- One of two upright side members of a sack gripper. It hangs under the gripper's deck and carries four swinging shafts.
- Datum: the robot's flange face, Z = 0; X = 0 on the flange's axis.
- Deck: underside at Z −34.9, ending at X ±450. M8 screws come down through it at X ±90, ±260 and ±420.
- Shafts: 25.4 mm, at X ±150 and ±555, Z −185. Each has a bought flange bearing with two M12 screws, 49.5 mm to either side.
- A sensor's stalk is held by two M6 screws at X −605, Z −100 and −155.
- A plate rises to Z −297 below it.
- The inner shafts carry jaws. As these open, their side plates swing up to Z −230 below the beam.
- Load: up to 2.1 kN at each inner bearing, 1 kN at each outer one.
- Every kilogram comes off the robot's payload.
- 600 a year.

The forces are small; what sets the shape is where the bearings have to be. A flat plate reaches all of them, so I laser-cut the beam from 15.88 mm 6061-T6 and drill it in a jig.

It is 1,250 mm long and 190 mm deep, down to Z −225. That leaves 40 mm below the shafts' centres and stays well above the moving plate. The open jaws' side plates come within 5 mm of the lower edge, so the beam can't be made deeper there. Beyond the deck the upper edge slopes down, because nothing is fastened to it there. Three windows take out more weight: two of 260 × 55 mm and one of 130 × 90 mm.

The thickness comes from the threads. The threads for the deck's M8 screws go 22 mm into the upper edge, with 3.9 mm of metal on each side. The bearings' M12 threads pass through the full plate. Holes of 32 mm let the shafts turn 3.3 mm clear.

CAD program (CadQuery, mm):

```python
"""Gripper beam, drawn lying flat: X is the brief's X, Y is the brief's Z, and Z runs through the thickness, from the inner face to the bearings' face."""

import cadquery as cq

ADAPTER_THICK = 19
DECK_THICK = 15.88
BEAM_THICK = 15.88
GRIPPER_UNDER = -ADAPTER_THICK - DECK_THICK
BEAM_END = 625
BEAM_LOW = -225
BEAM_SCREWS = (-420, -260, -90, 90, 260, 420)
JAW_SHAFT = (150, -185)
HOOK_SHAFT = (555, -185)
BEARING_HOLES = 49.5  # UCFL 205
STALK_X = -605
STALK_SCREWS = (-100, -155)
BEAM_HALF_OUTLINE = [(BEAM_END, BEAM_LOW), (BEAM_END, -85), (455, GRIPPER_UNDER)]
BEAM_BOLTS = [(s * x + d, z) for x, z in (JAW_SHAFT, HOOK_SHAFT) for s in (1, -1) for d in (BEARING_HOLES, -BEARING_HOLES)]


def oblong(x0, x1, y0, y1, r):
    """A window's core, as thick as the beam."""
    return (
        cq.Workplane("XY")
        .center((x0 + x1) / 2, (y0 + y1) / 2)
        .rect(x1 - x0, y1 - y0)
        .extrude(BEAM_THICK)
        .edges("|Z")
        .fillet(r)
    )


# Outline
beam = (
    cq.Workplane("XY")
    .polyline(BEAM_HALF_OUTLINE + [(-x, z) for x, z in BEAM_HALF_OUTLINE[::-1]])
    .close()
    .extrude(BEAM_THICK)
    .edges("|Z and (>X or <X)")
    .fillet(16)
    .edges("|Z and >Y")
    .fillet(10)
)

# Windows
for opening in [(200, 460, -145, -90, 20), (-460, -200, -145, -90, 20), (-65, 65, -190, -100, 28)]:
    beam = beam.cut(oblong(*opening))

# Shafts, bearing bolts (M12) and stalk screws (M6), all right through
beam = (
    beam.faces(">Z")
    .workplane(origin=(0, 0, 0))
    .pushPoints([(s * x, z) for x, z in (JAW_SHAFT, HOOK_SHAFT) for s in (1, -1)])
    .hole(32)
    .faces(">Z")
    .workplane(origin=(0, 0, 0))
    .pushPoints(BEAM_BOLTS)
    .hole(12)
    .faces(">Z")
    .workplane(origin=(0, 0, 0))
    .pushPoints([(STALK_X, z) for z in STALK_SCREWS])
    .hole(6)
)

# M8 x 22 in the upper edge, with the 6.8 drill's end below the thread
screw_hole = (
    cq.Workplane("XY", origin=(0, GRIPPER_UNDER, BEAM_THICK / 2))
    .polyline([(0, 0), (4, 0), (4, -22), (3.4, -22), (3.4, -24.5), (0, -24.5 - 0.3 * 6.8)])
    .close()
    .revolve(360, (0, 0), (0, 1))
)
for x in BEAM_SCREWS:
    beam = beam.cut(screw_hole.translate((x, 0, 0)))

result = beam
```
